A driverless tractor pulls a trolley that is wider than itself. On each side a whisker must touch people before the trolley does, from 450 to 1,150 mm above the floor.

Datum: the whisker's upright pivot axis, with heights from the floor. The trolley's flank runs 468 mm outboard of the axis. The pivot sleeve has a 6.1 mm bore from 266 to 308. A lever (255.8 to 265.8) and a cam (308 to 318) with 6.05 bores sit below and above it, each held by a 2 mm cross pin at 260.8 and 313, square to the whisker's plane. At rest the whisker points 37° forward of straight out, and it swings 38° forward and 112° back from there. The side wall, 13 to 18 mm outboard, has a notch with its floor at 328, whose ends stop the swing.

It gets knocked, so allow 20 N at its outer end, 450 mm above the floor, against the stop. 40 a year.

One 6 mm rod, bent twice, makes pivot, arm and upright. The arm is 635 mm long and rises 9°, so it clears the notch's floor. Swept 37° forward, it puts the upright 501 mm outboard, 33 mm beyond the trolley's flank. The upright is 785 mm long and covers heights from about 430 to 1,216 mm.

Against the stop the arm is held about 81 mm from the pivot. 20 N at the upright's foot then acts on 546 mm: 10.9 N m over 21.2 mm³ is 515 MPa. Mild steel would stay bent, so the rod is spring steel.

It is bent soft to a 15 mm radius, drilled for the two cross pins, then hardened, tempered and blackened. Drilling after hardening would be hard on 2 mm drills. The lower bend starts about 1 mm above the cam, and the 78 mm leg ends just below the lever.

CAD program (build123d, mm):

```python
"""Feeler. Its short leg is the pivot. The origin lies on the pivot's axis, 332 above the floor; the arm runs toward +x."""

import math
from build123d import *

def sin(angle):
    return math.sin(math.radians(angle))


def cos(angle):
    return math.cos(math.radians(angle))


FEELER_D = 6
FEELER_R = 15
FEELER_ARM = 635
FEELER_RISE = 9
FEELER_UP = 785
FEELER_Z = 332
FEELER_LEG = 78
FEELER_PLATE_Z = 297
FEELER_PLATE_T = 8
SLEEVE_L = 42
SLEEVE_RIM = 3
LEVER_T = 10
FEELER_CAM_Z = FEELER_PLATE_Z + FEELER_PLATE_T + SLEEVE_RIM
LEVER_Z = FEELER_CAM_Z - SLEEVE_L - LEVER_T - 0.2
CROSS_PIN_D = 2
CROSS_PIN_Z = (LEVER_Z + LEVER_T / 2, FEELER_CAM_Z + LEVER_T / 2)


def at(x=0, y=0, z=0, up=(0, 0, 1), along=None):
    """A place whose z axis points up and whose x axis points along."""
    return Plane((x, y, z), along or ((0, 0, 1) if up[0] else (1, 0, 0)), up).location


PY = (0, 1, 0)
FEELER_ELBOW = (FEELER_ARM * cos(FEELER_RISE), FEELER_ARM * sin(FEELER_RISE))

with BuildPart() as feeler:
    with BuildLine(Plane.XZ):
        FilletPolyline((0, -FEELER_LEG), (0, 0), FEELER_ELBOW, (FEELER_ELBOW[0], FEELER_ELBOW[1] + FEELER_UP), radius=FEELER_R)
    with BuildSketch(Plane.XY.offset(-FEELER_LEG)):
        Circle(FEELER_D / 2)
    sweep()
    with Locations([at(0, 0, z - FEELER_Z, PY) for z in CROSS_PIN_Z]):
        Cylinder(CROSS_PIN_D / 2, 2 * FEELER_D, mode=Mode.SUBTRACT)

result = feeler.part
```
